- Roof of a small quadcopter. It ties four posts together and carries a tilting camera holder.
- Datum: centre of the aircraft, x to the nose, y to the left.
- Posts with M2 screws: (25.5, ±8.75) and (-40, ±8.75).
- Holder's foot: M2 screws at (18, ±10.3). Holder and camera weigh 24 g and pull with up to 7.7 times that in flight.
- Two camera side plates stand under the nose, with tabs 6 x 1.5 mm, 1.3 mm high, at (34, ±8.6). The camera's screws draw them inwards, against the inner walls of their slots.
- The lens between them tilts up 40 degrees and must see past the nose. Its barrel is 8.8 mm across and reaches 9.5 mm ahead of its pivot, which is at x = 35.5, 7.5 mm below the plate's underside. At 40 degrees the barrel stops against the plate.
- A pair of 1 mm wires comes up near x = 29, close to the centreline.
- Propellers, 38 mm in radius, turn just below this level about (±50.2, ±50.2).
- The circuit board below needs moving air.
- Quantity: 5,000 a year.

The holder pulls with only about 2 N, so the plate is thin: 1.5 mm phenolic laminate, routed, and just thicker than the 1.3 mm tabs that enter it.

It is wide only where something stands on it. Round the holder's screws it is 28 mm across. Behind them it narrows to a 15 mm waist, which leaves the rear edges of the circuit board open to the air. The rear corners are rounded about the post holes and stay 2.2 mm outside the propeller circles in plan.

The nose is notched back to x = 37.6 between two horns, so that the lens can swing up through the notch. Behind the notch a 6 x 10.6 mm window passes the wires. The tab slots are 7.6 x 1.8 mm, longer than the tabs because a cutter leaves their ends round. Three long slots open up the tail, and there is one small hole behind the middle slot.

The model, in CadQuery:

```python
"""Top plate."""

import cadquery as cq

M2_CLEAR = 2.2
TOP_T = 1.5
POST_Y, FRONT_POST_X, REAR_POST_X = 8.75, 25.5, -40
POSTS = [(x, side * POST_Y) for x in (REAR_POST_X, FRONT_POST_X) for side in (-1, 1)]
BODY_Y = 11.2
NOSE_X = 42
NOTCH_X = 37.6
TOP_HALF = [(NOTCH_X, 3.5, 5), (NOSE_X, 7.5, 2), (NOSE_X, 10.8, 2), (28, BODY_Y, 10), (19, 14, 6), (0.5, 14, 3), (-5, 7.6, 4),
            (-24, 7.6, 30), (-42.5, 11.8, 2.4), (-42.5, 6.5, 2), (-38.5, 4.5, 2)]
VENT_W, VENT_X, VENT_Y, VENT_L, MID_VENT_X, MID_VENT_L = 1.8, -35.2, 4.5, 17.5, -32.2, 20.5
WINDOW_X, WINDOW_L, WINDOW_W, WINDOW_R = 31.3, 6, 10.6, 2.2
TAB_X = 34
TAB_SLOT_L = 7.6
TAB_SLOT_W = 1.8
PIVOT_X = 15
EAR_X = 3
EAR_Y = 10.3


def whole(half):
    """The corners of a half outline, and their mirror images about the x axis."""
    return [*half, *[(x, -y, r) for x, y, r in reversed(half) if y]]


def prism(corners, height):
    """A plate inside corners (x, y, radius)."""
    body = cq.Workplane("XY").polyline([(x, y) for x, y, _ in corners]).close().extrude(height)
    for x, y, r in corners:
        if r:
            body = body.edges(cq.selectors.NearestToPointSelector((x, y, height / 2))).fillet(r)
    return body


EAR_SCREWS = [(PIVOT_X + EAR_X, side * EAR_Y) for side in (-1, 1)]

window = (
    cq.Workplane("XY")
    .box(WINDOW_L, WINDOW_W, TOP_T, centered=(True, True, False))
    .edges("|Z")
    .fillet(WINDOW_R)
    .translate((WINDOW_X, 0, 0))
)

plate = (
    prism(whole(TOP_HALF), TOP_T)
    .cut(window)
    .faces(">Z")
    .workplane(origin=(0, 0, 0))
    .pushPoints([(VENT_X + VENT_L / 2, VENT_Y), (VENT_X + VENT_L / 2, -VENT_Y)])
    .slot2D(VENT_L, VENT_W)
    .cutThruAll()
    .pushPoints([(MID_VENT_X + MID_VENT_L / 2, 0)])
    .slot2D(MID_VENT_L, VENT_W)
    .cutThruAll()
    .pushPoints([(TAB_X, POST_Y), (TAB_X, -POST_Y)])
    .slot2D(TAB_SLOT_L, TAB_SLOT_W)
    .cutThruAll()
    .pushPoints([*POSTS, *EAR_SCREWS, (VENT_X, 0)])
    .hole(M2_CLEAR)
)

result = plate
```
